- A small corner fixing inside a robot's frame. Eight join flat decks to upright posts; one holds the battery drawer to the floor plate.
- Datum: the corner where the two joined faces meet at 90°.
- Face one: an M5 screw, 16 mm from the corner. On the posts it enters a slot nut, and the post is 20 mm wide.
- Face two: an M4 screw comes through a 4.5 mm hole in the neighbour, also 16 mm from the corner. There is no reach for a nut behind it.
- Load: 100 N on one fixing, when someone leans on the covers. The 11 kg battery drawer asks less, about 83 N if the wheels brake at their 7.5 m/s² peak.
- Indoor, out of sight.
- 270 a year.

A right angle with two holes needs no special shape, so I saw it from standard 25 × 25 × 4 mm angle in 6063-T6. At 270 a year, one saw stop and one drill jig cover all nine places in the robot.

The piece is 18 mm long, which keeps it within the 20 mm post. Both holes lie 16 mm from the outer corner and in the middle of the length, so it can't be fitted the wrong way round along its length.

One leg has a 5.5 mm clearance hole for the M5 screw. The other is tapped M4 through its 4 mm thickness, because no nut can be held there.

With 100 N on the M4 screw, the weakest section is the other leg at its 5.5 mm hole, with a lever of 14 mm. The stress is 1,400/(12.5 × 4²/6) = 42 MPa, far below yield. Tumbling removes the saw burrs.

The model, in OpenSCAD:

```openscad
// Deck angle.

$fn = 96;

ANGLE = 25;
ANGLE_T = 4;
ANGLE_W = 18;
ANGLE_HOLE = 16;

top_hole = 4;
side_hole = 5.5;  // M5 clearance

eps = 0.01;

// Hole through a leg, from its outer face along +z.
module drilled(d) {
    translate([0, 0, -eps])
        cylinder(d = d, h = ANGLE_T + 2 * eps);
}

difference() {
    linear_extrude(ANGLE_W, center = true)
        union() {
            square([ANGLE, ANGLE_T]);
            square([ANGLE_T, ANGLE]);
        }
    translate([ANGLE_HOLE, 0, 0]) rotate([-90, 0, 0]) drilled(top_hole);
    translate([0, ANGLE_HOLE, 0]) rotate([0, 90, 0]) drilled(side_hole);
}
```
